The drum is the output side of a scooter's centrifugal clutch. Three linings press outward on its bore and drive it with 10 N m. Heights count from its open rim.

The bore is 107 mm, a trade standard. The linings cover heights 1 to 16 mm. At 8,500 rpm each presses with about 2,300 N, and slipping starts heat the drum.

A splined hub, fixed for good in the centre, has a 17 mm spigot above a 19.5 mm shoulder at height 30 mm and ends at 32.7 mm. The shaft nut, up to 25 mm across, clamps on that end and on the drum around it.

Inside turn a 96.5 mm plate, up to height 21.4 mm, or 24.9 mm within radius 32 mm, and a 42 mm nut on a sleeve, up to 29.2 mm. Outside, a sheave's rim of 113 mm inner diameter rises to 0.3 mm below the datum. Dealers must be able to hold the drum while they turn the nut. We make 100,000 yearly.

A deep-drawn cup is the cheap shape for this volume. S355 sheet, 3 mm thick, is drawn in two steps, pierced, and welded to the hub.

Drawing alone won't give a round bore, and welding pulls it further. So the wall is drawn 105.6 mm inside and bored to 107 mm afterwards, true to the spline. The bored band is 18 mm high and reaches past the linings at both ends, so they bear over their full height. Nitrocarburising follows, against wear.

The outside is 111.6 mm, inside the sheave's rim, which leaves 2.3 mm of wall. Mean pressure is 6,900/(π × 107 × 15) = 1.4 MPa, which causes a mean hoop stress of about 32 MPa. The drum's own spin at 8,500 rpm, or 890 rad/s, adds 7,850 × (890 × 0.0547)² = 18.6 MPa. The mean is then about 50 MPa; bending between the shoes adds to it.

The top slopes down from the centre and is 33 mm high. A seat 25 mm across and 0.3 mm deep brings the sheet flush with the hub's end. Six 15 mm holes at radius 29.3 mm take a holding tool and let out dust. The die also leaves a shallow crease and three round marks.

The model, in FreeCAD:

```python
"""Bell drum."""

from math import cos, tan
import FreeCAD as App
import Part
from FreeCAD import Vector

PUNCH_PLAY = 0.1
BELL_BORE, BELL_D, BELL_T, BELL_H = 107, 111.6, 3, 33
BELL_CHAMFER = 0.8
BAND_H = 18
BAND_CHAMFER = 0.3
BELL_SKIN = [(0, BELL_H), (21.5, BELL_H), (41.6, 28.5), (43.4, 29.6), (BELL_D / 2, 23), (BELL_D / 2, 0)]
BELL_BENDS = [20, 0.5, 3.2, 5.5]
CREASE_W, CREASE_DEPTH, IRONED_H, IRONED_STEP = 0.8, 0.3, 18.5, 0.15  # the line round the dome, and the end of the ironed wall
BELL_HOLES, BELL_HOLE_D, BELL_HOLE_R, BELL_HOLE_EDGE = 6, 15, 29.3, 0.5
SEAT_D, SEAT_DEPTH = 25, 0.3  # for the shaft nut
MARKS, MARK_D, MARK_R, MARK_DEPTH, MARK_ANGLE = 3, 7.5, 47.5, 0.2, 90
HUB_SPIGOT = 17

Z_AXIS = Vector(0, 0, 1)


def pressing(skin, bends, thickness):
    """A round sheet pressing: skin is its upper face from the middle outward, bends the radii at its corners."""
    points = [Vector(r, 0, z) for r, z in skin]
    ways = [(b - a).normalize() for a, b in zip(points, points[1:])]
    inward = [Vector(w.z, 0, -w.x) * thickness for w in ways]

    upper, under = [], []  # where each bend starts, is halfway and ends, on both faces of the sheet
    for i, radius in enumerate(bends):
        half_turn = ways[i].getAngle(ways[i + 1]) / 2
        run = radius * tan(half_turn)
        start = points[i + 1] - ways[i] * run
        end = points[i + 1] + ways[i + 1] * run
        halfway = points[i + 1] + (ways[i + 1] - ways[i]).normalize() * (radius / cos(half_turn) - radius)
        through = (inward[i] + inward[i + 1]).normalize() * thickness
        upper.append((start, halfway, end))
        under.append((end + inward[i + 1], halfway + through, start + inward[i]))

    rim = points[-1] + inward[-1]
    middle = points[0] + inward[0]
    outline = [(points[0],)] + upper + [(points[-1],), (rim,)] + under[::-1] + [(middle,)]
    edges = []
    for stop, following in zip(outline, outline[1:] + outline[:1]):
        if len(stop) == 3:
            edges.append(Part.Arc(*stop).toShape())
        edges.append(Part.makeLine(stop[-1], following[0]))
    return Part.Face(Part.Wire(edges)).revolve(Vector(0, 0, 0), Z_AXIS, 360)


def ring(outer, bore, length):
    return Part.makeCylinder(outer / 2, length).cut(Part.makeCylinder(bore / 2, length))


def bell_dents():
    """What the die leaves in the outer face: the shaft nut's seat, the crease, three marks and the line on the wall."""
    (crease_r, crease_z), (r0, z0), (r1, z1) = BELL_SKIN[2:5]
    on_shoulder = Vector(MARK_R, 0, z0 - (MARK_R - r0) * (z0 - z1) / (r1 - r0))
    normal = Vector(z0 - z1, 0, r1 - r0).normalize()
    mark = Part.makeCylinder(MARK_D / 2, 2 * MARK_DEPTH, on_shoulder - normal * MARK_DEPTH, normal)
    dents = [Part.makeCylinder(SEAT_D / 2, 2 * SEAT_DEPTH, Vector(0, 0, BELL_H - SEAT_DEPTH))]
    for i in range(MARKS):
        dents.append(mark.rotated(Vector(0, 0, 0), Z_AXIS, MARK_ANGLE + i * 360 / MARKS))
    crease = ring(2 * crease_r + CREASE_W, 2 * crease_r - CREASE_W, BELL_T / 2)
    ironed = ring(BELL_D + 1, BELL_D - 2 * IRONED_STEP, z1 - IRONED_H)
    dents.append(crease.translated(Vector(0, 0, crease_z - CREASE_DEPTH)))
    dents.append(ironed.translated(Vector(0, 0, IRONED_H)))
    return dents


hole = Part.makeCylinder(BELL_HOLE_D / 2, BELL_H, Vector(BELL_HOLE_R, 0, 0))
holes = [hole.rotated(Vector(0, 0, 0), Z_AXIS, i * 360 / BELL_HOLES) for i in range(BELL_HOLES)]
spigot_hole = Part.makeCylinder((HUB_SPIGOT + PUNCH_PLAY) / 2, 2 * BELL_H)
band = Part.makeCylinder(BELL_BORE / 2, BAND_H)

drum = pressing(BELL_SKIN, BELL_BENDS, BELL_T).cut(holes)
hole_edges = [e for e in drum.Edges if isinstance(e.Curve, Part.BSplineCurve)]
drum = drum.makeFillet(BELL_HOLE_EDGE, hole_edges)
drum = drum.cut(bell_dents()).cut(spigot_hole).cut(band)

for side, size in ((0, BAND_CHAMFER), (-1, BELL_CHAMFER)):
    foot = min(drum.Faces, key=lambda f: f.CenterOfMass.z)
    rims = sorted(foot.Edges, key=lambda e: e.Curve.Radius)
    drum = drum.makeChamfer(size, [rims[side]])

result = drum
Part.show(result)
```
